- Lower layer of a quadcopter's cross-shaped landing gear, which also keeps walls off the blades. It runs along y; z = 0 is the ground, and the craft centre is the origin (mm).
- An upper layer, also 25 thick and with the same ends and width, is glued on at z = 25, so the beams reach up to z = 50. Side beams, 50 wide, butt against both flanks at the centre.
- Blades sweep circles of radius 127 round (0, ±208) and (±208, 0), up to z = 96. A flat wall must meet the beams first, even at 15° lean.
- A battery, 34 × 105, and a payload below it go in from underneath at the centre, by hand.
- Battery leads leave sideways: pairs of 4.2 cable at y = −68 on both sides, and four 1.1 wires at y = −57.5 on the right.
- Tying cords, 1.6 thick, pass underneath at y = ±118 and ±223.
- A key must reach screw heads within 12.4 of (0, ±208).
- Landings: 1.4 kg dropped from 300. Quantity: one.

A wall facing the gap between two arms decides the length. With ends at ±390 mm and a 50 mm width, it meets the beam corners 19 mm before the blades, and a 15° lean uses about 12 mm of that.

The beam is routed from 25 mm foam board. This shop's foam is dense, so cells open at the glued face hollow it to 4 mm walls and floor. Webs of 8 mm stand where the cords pull, and the last 20 mm at each end is solid, to crush first.

The bay is 40 mm wide, which leaves 5 mm walls. It runs from y = −80 to 70, so leads and fingers have room beyond the battery. The lead slots are 10 mm high and open below, so the leads come out with the battery.

Cord grooves 1.8 mm deep keep the cords off the ground. Two 25 mm holes admit the key.

CAD program (FreeCAD, mm):

```python
"""Lower long beam."""

import math
import FreeCAD as App
import Part
from FreeCAD import Vector

FOAM_T = 25
BEAM_W = 50
BEAM_REACH = 390  # the ends of the beams
BAY_W, BAY_FROM, BAY_TO, BAY_R = 40, -80, 70, 3.5  # battery bay, open below, with room for the leads and a finger at each end
LEAD_WAY_H = 10  # slots for the pack's leads, open below, so that they come out with it
ACCESS_D = 25  # through both layers, for the motor screws and their key
FOAM_WALL, FOAM_WEB, CELL_R = 4, 8, 6  # the shop's foam is seven times as dense as polystyrene foam, so the beams are hollow
FOAM_END = 20  # the end of each beam is solid, to crush where it strikes first
CORD_GROOVE_W, CORD_GROOVE_H = 3, 1.8
ARM_ANGLES = (0, 90, 180, 270)  # right, far, left, near
MOTOR_REACH = 208
BATTERY_L = 105
BALANCE_R = 5
MAIN_WIRE_D = 4.2
SIGNAL_WIRE_D = 1.1
MAIN_BEND = 13
PAIR_Y, BALANCE_Y = -BATTERY_L / 2 - MAIN_BEND - MAIN_WIRE_D / 2, -BATTERY_L / 2 - BALANCE_R
LEAD_WAYS = [(-1, PAIR_Y, 2 * MAIN_WIRE_D), (1, PAIR_Y, 2 * MAIN_WIRE_D), (1, BALANCE_Y, 4 * SIGNAL_WIRE_D)]  # side, y, width
CORD_AT = (118, 223)


def turned(x, y, angle):
    c, s = math.cos(math.radians(angle)), math.sin(math.radians(angle))
    return (x * c - y * s, x * s + y * c)


MOTOR_CENTRES = [turned(MOTOR_REACH, 0, a) for a in ARM_ANGLES]


def box(length, width, height, x=0, y=0):
    """A box centred on x and y, standing on z = 0."""
    return Part.makeBox(length, width, height, Vector(x - length / 2, y - width / 2, 0))


def rounded_box(length, width, height, radius):
    """A centred box with its upright edges rounded."""
    block = box(length, width, height)
    upright = [e for e in block.Edges if e.BoundBox.ZLength > height / 2]
    return block.makeFillet(radius, upright)


def long_strip():
    strip = box(BEAM_W, 2 * BEAM_REACH, FOAM_T)
    bay = rounded_box(BAY_W, BAY_TO - BAY_FROM, FOAM_T, BAY_R)
    return strip.cut(bay.translated(Vector(0, (BAY_FROM + BAY_TO) / 2, 0)))


def cells(start, angle):
    """The hollows of one arm of the cross, as (centre, length, angle); a web stands in each cord."""
    ends = [start + FOAM_WALL, *[at + side * FOAM_WEB / 2 for at in CORD_AT for side in (-1, 1)], BEAM_REACH - FOAM_END]
    return [(turned((a + b) / 2, 0, angle), b - a, angle) for a, b in zip(ends[::2], ends[1::2])]


LONG_CELLS = cells(BAY_TO, 90) + cells(-BAY_FROM, 270)
LONG_MOTORS = MOTOR_CENTRES[1::2]


def cored_beam(strip, rooms, motors, floor):
    beam = strip
    for x, y in motors:
        beam = beam.cut(Part.makeCylinder(ACCESS_D / 2, FOAM_T + 2, Vector(x, y, -1)))
    for (x, y), length, angle in rooms:
        room = rounded_box(length, BEAM_W - 2 * FOAM_WALL, FOAM_T - FOAM_WALL, CELL_R)
        place = App.Placement(Vector(x, y, floor), App.Rotation(Vector(0, 0, 1), angle))
        beam = beam.cut(room.transformed(place.toMatrix()))
    return beam


beam = cored_beam(long_strip(), LONG_CELLS, LONG_MOTORS, FOAM_WALL)
for at in CORD_AT:
    for side in (-1, 1):
        beam = beam.cut(box(BEAM_W, CORD_GROOVE_W, CORD_GROOVE_H, 0, side * at))
for side, y, width in LEAD_WAYS:
    beam = beam.cut(box(BEAM_W, width, LEAD_WAY_H, side * BEAM_W / 2, y))

result = beam.removeSplitter()
Part.show(result)
```
